This plate closes the back of a walking robot's torso and carries its controller.

Positions are (x, z) in mm, from the centreline and the hip shafts, left and right being the robot's.
- Hip servos: M2 threads at (±19.5, ±7.5) and (±5, ±7.5); 2 N m if blocked. Their 20 mm idler discs at (±33, 0) go on after the plate.
- Side plates: inner faces x ±51.5 from z 44; clearance holes at z 52.5 and 67, 6 forward of the plate's inner face. Above z 78.5 their rear edges touch that face.
- Back cover: side walls at x 53.7 to 55.2 press forward on the plate above z 79 in a fall; so does its bottom flange, at z 12 to 13.5 out to x ±21.
- Controller: four 4.2 mm clinched standoffs, (±22.5, 27) and (±22.5, 71).
- Deck thread (0, 86.8). Right waist bracket threads (39, 27.4), (42.6, 34.5).
- Left battery door: an 8 × 2 tongue, its outer face on a line rising outward at 63.4° from (43, 22), centred 7 along it.
- Servo, module and battery leads pass to the controller, and rubber strip lines the edges that they cross; arm leads are tied at (±44, 64).
- 1,000 a year.

Tapped flanges and clinched standoffs ask for some thickness, so this is 2 mm aluminium 5052, laser cut and bent. Four screws share a blocked hip's 2 N m at 10.4 mm from their centre: 2,000 / (4 × 10.4) = 48 N each.

The lower corners are cut away at 10.5 mm round each hip shaft, 0.5 mm clear of the idler discs. At the top, two ledges reach out to x ±55.7. They lie on the side plates' rear edges, so a fall on the cover pushes on the frame and not on screws.

An 8.6 × 3 mm slot, with 3 mm of metal round it, takes the door's tongue. Lead openings are notches open to the rim, because leads can then be laid in sideways with their plugs on. The 30 × 60 mm hole in the middle lets air through to the controller.

The model, in CadQuery:

```python
"""Back plate. x runs to the robot's right and y up (the brief's z), from the centreline and the hip shafts; z runs backward from the inner face. Its lower corners pass the idler horns; its upper ones are the ledges for the back cover. An eye at the left of the waist takes the tongue of the battery door."""

import cadquery as cq
from math import atan2, cos, degrees, radians, sin, tan

T = 1.5  # sheet of the limbs and the back cover
FRAME_T = 2  # sheet of torso frame and shin guards: their tapped holes are one diameter deep
FRAME_R = FRAME_T
FRAME_BEND = FRAME_R + FRAME_T
FRAME_RELIEF = FRAME_T
M2 = 2
M2_CLEAR = 2.4  # ISO 273 medium, in sheet: the powder takes 0.12
M2_PLAY = 2.6  # ISO 273 coarse, where a bend lies between the holes that must meet
FORK_PLAY = 0.2  # on each side of what slides between two bent walls, or with two bent walls between plates
CASE_W = 20
CASE_NEAR = 10
OUT_FACE, IDLE_FACE = 18, -20
CASE_HALF = (OUT_FACE - IDLE_FACE) / 2
HORN_D = 20
HORN_FACE = 25.5


def pairs(*points):
    return [(x, side * y) for x, y in points for side in (-1, 1)]


IDLE_HOLES = pairs((13.5, 7.5), (28, 7.5))
YOKE_H = 25
TIE_PITCH = 12
TIE_HOLE = 2.5
SIDE_IN = CASE_W / 2 + 0.5  # inner face of a wall beside a servo
HIP_X = 33
SHOULDER_X = 84
TORSO_HALF = SHOULDER_X - YOKE_H - HORN_FACE + OUT_FACE + FRAME_T
FLANK = TORSO_HALF - FRAME_T  # inner face of a side plate
WAIST_LOW, WAIST_HIGH = (HIP_X + CASE_NEAR, 22), (TORSO_HALF, 43)
WAIST_SLANT = degrees(atan2(WAIST_HIGH[1] - WAIST_LOW[1], WAIST_HIGH[0] - WAIST_LOW[0]))
WAIST_L = 14
WAIST_HOLES = [(3, 6), (11, 6)]
DOOR_SLOT = (8.6, 3)
DOOR_WEB = 3
DECK_Z, FRAME_TOP, SIDE_BOTTOM = 92, 90.3, 44
DECK_TAB_W = 17
DECK_SCREW_Z = 86.8  # just below the bend of the deck's tab
SIDE_SCREW_Y = 13
FLANGE_SCREWS_Z = (52.5, 67)
WAY_SIZES, WAY_CORNER = {"Long": (24, 8), "Short": (6, 6), "Side": (5, 13.5)}, 2
TOP_WAY_X, HIP_WAY_X = 22, 36.5
SIDE_WAY_Z = SIDE_BOTTOM - WAY_SIZES["Side"][0] / 2
IDLER_ROOM = HORN_D / 2 + 0.5
WING_X = TORSO_HALF + FORK_PLAY
LEDGE_Z = 79
LEDGE_END = WING_X + T + 0.5
BOARD_HOLES = [(side * 22.5, z) for z in (27, 71) for side in (-1, 1)]
STANDOFF_D = 4.2
ARM_TIE_X = 44
ARM_TIE_Z = 64


def outline(*corners):
    """A polygon of the plate's thickness; a corner with a third number is rounded to that radius."""
    face = cq.Face.makeFromWires(cq.Wire.makePolygon([cq.Vector(c[0], c[1], 0) for c in corners], close=True))
    for x, y, radius in (c for c in corners if len(c) == 3):
        corner = min(face.Vertices(), key=lambda v: (v.Center() - cq.Vector(x, y, 0)).Length)
        face = face.fillet2D(radius, [corner])
    return cq.Workplane("XY").newObject([face.outerWire()]).toPending().extrude(FRAME_T)


def mirrored(*half):
    """The corners of an outline that is symmetric about x = 0, from those of its right half."""
    return [*half, *[(-c[0], *c[1:]) for c in reversed(half) if c[0]]]


def on_hips(points):
    """Points of both hip servos, on the front or back plate."""
    return [(s * (HIP_X - x), y) for s in (-1, 1) for x, y in points]


def on_waist(points, way=1):
    """Points along the slanted edge of the waist and in from it, on the front or back plate; way = -1 gives the edge at the plate's -x."""
    c, n = cos(radians(WAIST_SLANT)), sin(radians(WAIST_SLANT))
    return [(way * (WAIST_LOW[0] + u * c - v * n), WAIST_LOW[1] + u * n + v * c, *radius) for u, v, *radius in points]


# kind, place and turn of each notch
WAYS = [*[("Long", (s * TOP_WAY_X, FRAME_TOP, 0), 0) for s in (-1, 1)],
        *[("Short", (s * HIP_WAY_X, IDLER_ROOM, 0), 180) for s in (-1, 1)],
        ("Side", (FRAME_BEND - FLANK, SIDE_WAY_Z, 0), 90)]


def cable_way(kind, beyond=10):
    """A notch that opens toward +y at the origin."""
    width, depth = WAY_SIZES[kind]
    return outline(*mirrored((width / 2, beyond), (width / 2, -depth, WAY_CORNER)))


def frame_flange(top):
    """The tapped flange at +x that takes a side plate, with its bend; the shoulder servos pass between those of front and back."""
    root, end = FLANK - FRAME_BEND, SIDE_IN - CASE_HALF
    c = cos(radians(45))
    return (
        cq.Workplane("XZ")
        .workplane(offset=-SIDE_BOTTOM)
        .moveTo(root, 0)
        .lineTo(root, FRAME_T)
        .threePointArc((root + FRAME_BEND * c, -FRAME_R + FRAME_BEND * c), (FLANK, -FRAME_R))
        .lineTo(FLANK, end)
        .lineTo(FLANK - FRAME_T, end)
        .lineTo(FLANK - FRAME_T, -FRAME_R)
        .threePointArc((root + FRAME_R * c, -FRAME_R + FRAME_R * c), (root, 0))
        .close()
        .extrude(SIDE_BOTTOM - top)
        .edges("|X").edges("<Z").fillet(1.5)
        .cut(
            cq.Workplane("YZ")
            .pushPoints([(z, SIDE_SCREW_Y - CASE_HALF) for z in FLANGE_SCREWS_Z])
            .circle(M2 / 2)
            .extrude(TORSO_HALF)
        )
    )


root, tongue, relief = FLANK - FRAME_BEND, DECK_TAB_W / 2, SIDE_BOTTOM - FRAME_RELIEF
slant_end = WAIST_LOW[0] + (relief - WAIST_LOW[1]) / tan(radians(WAIST_SLANT))
plate = outline(*mirrored(
    (HIP_X - IDLER_ROOM, -SIDE_IN, 1), (HIP_X - IDLER_ROOM, IDLER_ROOM, IDLER_ROOM), (WAIST_LOW[0], IDLER_ROOM, 2),
    (*WAIST_LOW, 3), (slant_end, relief, 1), (root, relief),
    (root, LEDGE_Z, 1), (LEDGE_END, LEDGE_Z, 0.5), (LEDGE_END, FRAME_TOP, 1),
    (tongue, FRAME_TOP), (tongue, DECK_Z - 0.5, 1),
))

# eye for the battery door
low, high, eye = (WAIST_L - DOOR_SLOT[0]) / 2, (WAIST_L + DOOR_SLOT[0]) / 2, -FORK_PLAY - DOOR_WEB
plate = plate.union(outline(*on_waist([(low - DOOR_WEB, DOOR_WEB), (low - DOOR_WEB, eye, 2), (high + DOOR_WEB, eye, 2), (high + DOOR_WEB, DOOR_WEB)], -1)))
plate = plate.cut(outline(*on_waist([(low, -FORK_PLAY), (high, -FORK_PLAY), (high, DOOR_SLOT[1] - FORK_PLAY), (low, DOOR_SLOT[1] - FORK_PLAY)], -1)))

for d, points in [
    (M2_PLAY, on_waist(WAIST_HOLES) + [(0, DECK_SCREW_Z)]),
    (M2_CLEAR, on_hips(IDLE_HOLES)),
    (STANDOFF_D, BOARD_HOLES),
    (TIE_HOLE, mirrored(*[(ARM_TIE_X, ARM_TIE_Z + s * TIE_PITCH / 2) for s in (-1, 1)])),
]:
    plate = plate.cut(cq.Workplane("XY").pushPoints(points).circle(d / 2).extrude(FRAME_T))

for kind, place, turn in WAYS:
    plate = plate.cut(cable_way(kind).rotate((0, 0, 0), (0, 0, 1), turn).translate(place))

# lets the air through
plate = plate.cut(cq.Workplane("XY").box(30, 60, 3 * FRAME_T).edges("|Z").fillet(5).translate((0, 47, 0)))

flange = frame_flange(LEDGE_Z - FRAME_RELIEF)
result = plate.union(flange).union(flange.mirror("YZ"))
```
